- Bottom layer of a plant holder on a small indoor robot. A planter cup with a 76 mm foot stands on its middle.
- Below: a flat 140 mm plate with a 20 mm hole in its centre and slots 3.4 mm wide around it. Ten pan heads, 5.6 mm across and 2.4 mm high, stand up from it: four on radius 65 mm at 49, 66, 114 and 220°, and six at radii 46.5 and 56.5 mm at 25, 135 and 245°.
- Above: a wooden ring glued on, 144 mm outside and 80 mm inside.
- Three 2.9 mm tapping screws pass up into that ring, on radius 61 mm at 90, 205 and 335°.
- Drips from watering must not get through to the electronics below.
- The cup weighs up to 350 g with its plant; a hand may add 100 N.
- Five are needed a year.

This layer does two things: it stops water and makes room for the screw heads. A 3 mm MDF disc, cut by laser to the ring's 144 mm, does both and glues well to the wood above.

The heads are 2.4 mm high, so holes through the full 3 mm swallow them with 0.6 mm to spare, and the disc lies flat on the plate. The holes are 7 mm across, which leaves 0.7 mm around each head. Three 3.4 mm holes let the tapping screws pass freely, so that they pull the ring down.

Every hole lies at least 43 mm from the centre, under the glued ring, which begins at 40 mm. Inside the ring the floor is unbroken. Bare MDF swells when wet, so the holder is varnished after gluing.

Under the cup, the plate leaves the floor unsupported only over its 20 mm eye and narrow slots, short spans for 3 mm of MDF.

The model, in CadQuery:

```python
"""Holder floor."""

import math
import cadquery as cq

M3_HOLE = 3.4
PILLAR_R = 65
PILLAR_ANGLES = (49, 66, 114, 220)  # the four pan heads on the outermost circle
RING_D = 144
FLOOR_T, HEAD_ROOM_D = 3, 7  # the floor keeps drips off the boards and takes up the screw heads
WOOD_SCREW_R = 61
WOOD_SCREW_ANGLES = (90, 205, 335)
SENSOR_R = 52
SENSOR_ANGLES = (25, 135, 245)
SENSOR_HOLES = [(-5.5, 0), (4.5, 0)]


def polar(radius, angle):
    return radius * math.cos(math.radians(angle)), radius * math.sin(math.radians(angle))


PILLARS = [polar(PILLAR_R, a) for a in PILLAR_ANGLES]
WOOD_SCREWS = [polar(WOOD_SCREW_R, a) for a in WOOD_SCREW_ANGLES]
SENSORS = [polar(SENSOR_R + x, a) for a in SENSOR_ANGLES for x, _ in SENSOR_HOLES]

result = (
    cq.Workplane("XY")
    .circle(RING_D / 2)
    .extrude(FLOOR_T)
    .faces(">Z")
    .workplane(origin=(0, 0, FLOOR_T))
    .pushPoints(PILLARS + SENSORS)
    .hole(HEAD_ROOM_D)
    .faces(">Z")
    .workplane(origin=(0, 0, FLOOR_T))
    .pushPoints(WOOD_SCREWS)
    .hole(M3_HOLE)
)
```
